A rimless crawler wheel has six flat spokes 60° apart, and this is the one screwed on first; with one on each wheel, 40 are made a year. Measured from the wheel axis, its root stands in a hub slot 1.7 mm wide whose floor is at 21 mm, a hub tooth backs one face out to 32 mm, and two M3 screws hold it at 28 mm, 11 mm to either side of its centre line. Glued rubber pads cover both faces from 63 mm outward, and a rubber tread 1.5 mm thick fills the wheel from 102 to 105 mm, keyed in by a dovetail 3.5 mm long, 12 mm wide at its neck and 15 mm at its end. The tip may take 49 N either way, the hub is 40 mm long, and a straight driver of about 3 mm must still reach the last spoke's screws, which stand square to that spoke at the same radius and spacing.

The last spoke's screws can only be reached through this one. Their axes cross it at 28 / cos 60° = 56 mm from the wheel axis, and at a slant. A 3.4 mm passage therefore needs a slot 3.4 / cos 60° + 1.5 × tan 60° = 9.4 mm long, and there are two, 22 mm apart.

The blade is 1.5 mm thick, to suit the hub slot and the tread, and as wide as the hub. When 49 N bends it away from the tooth, the section through the screw holes sees 49 × 77 / (33.2 × 1.5² / 6), about 300 MPa. That is above the yield of 6061 but well below that of 7075-T6.

Three slots of 28 × 7.5 mm lighten the part under the pads. The 17.5 mm of metal left there sees about 250 MPa. Everything is a flat outline, so one laser cut makes it, dovetail included, and anodising protects it.

The part in build123d (millimetres):

```python
"""First paddle. One on each wheel: its two slots lie on the axes of its neighbour's screws."""

import math
from build123d import *

M3_HOLE = 3.4
PADDLES = 6
TIP_R = 105
HUB_L = 40
SLOT_R = 21
PADDLE_T, PADDLE_W, PADDLE_R, PADDLE_CORNER = 1.5, HUB_L, TIP_R - 3, 3  # beyond the blade the tip is solid rubber
PADDLE_SCREW_R = 28
PADDLE_SCREW_PITCH = 22
PADDLE_SLOTS, PADDLE_SLOT, PADDLE_SLOT_R, PADDLE_SLOT_PITCH = 3, (28, 7.5), 82, 12  # lighten the blade under its pads
DRIVER_SLOT = (9.4, 3.4)  # lets a straight driver through the first paddle to the screws of the last
TONGUE_L, TONGUE_NECK, TONGUE_W = 3.5, 12, 15  # the dovetail that keys the tread into its blade
PAD_W = 42
NOTCH_W, NOTCH_R = 3, 102


def blade(root, tip, width, corner):
    with BuildSketch(mode=Mode.PRIVATE) as sketch:
        with Locations((root, 0)):
            Rectangle(tip - root, width, align=(Align.MIN, Align.CENTER))
        fillet(sketch.vertices().group_by(Axis.X)[-1], corner)
        if tip > NOTCH_R:
            with Locations((NOTCH_R + 5, 0)):
                SlotOverall(10, NOTCH_W, mode=Mode.SUBTRACT)
    return sketch.sketch


def tread_room():
    """All that lies beyond the blade's end, and the dovetail in it."""
    side = [(PADDLE_R - TONGUE_L, TONGUE_W / 2), (PADDLE_R, TONGUE_NECK / 2), (PADDLE_R, PAD_W), (TIP_R + 1, PAD_W)]
    with BuildSketch(mode=Mode.PRIVATE) as sketch:
        Polygon(*((x, -y) for x, y in side), *side[::-1], align=None)
    return sketch.sketch


def make_paddle():
    with BuildPart() as part:
        with BuildSketch():
            add(blade(SLOT_R + 0.3, PADDLE_R, PADDLE_W, PADDLE_CORNER))
            add(tread_room(), mode=Mode.SUBTRACT)
            with Locations((PADDLE_SLOT_R, 0)), GridLocations(0, PADDLE_SLOT_PITCH, 1, PADDLE_SLOTS):
                SlotOverall(*PADDLE_SLOT, mode=Mode.SUBTRACT)
        extrude(amount=PADDLE_T)
        with Locations((PADDLE_SCREW_R, 0)), GridLocations(0, PADDLE_SCREW_PITCH, 1, 2):
            Hole(M3_HOLE / 2)
    return part.part


with BuildPart() as part:
    add(make_paddle())
    with BuildSketch():
        with Locations((PADDLE_SCREW_R / math.cos(2 * math.pi / PADDLES), 0)), GridLocations(0, PADDLE_SCREW_PITCH, 1, 2):
            SlotOverall(*DRIVER_SLOT)
    extrude(amount=PADDLE_T, mode=Mode.SUBTRACT)

result = part.part
```
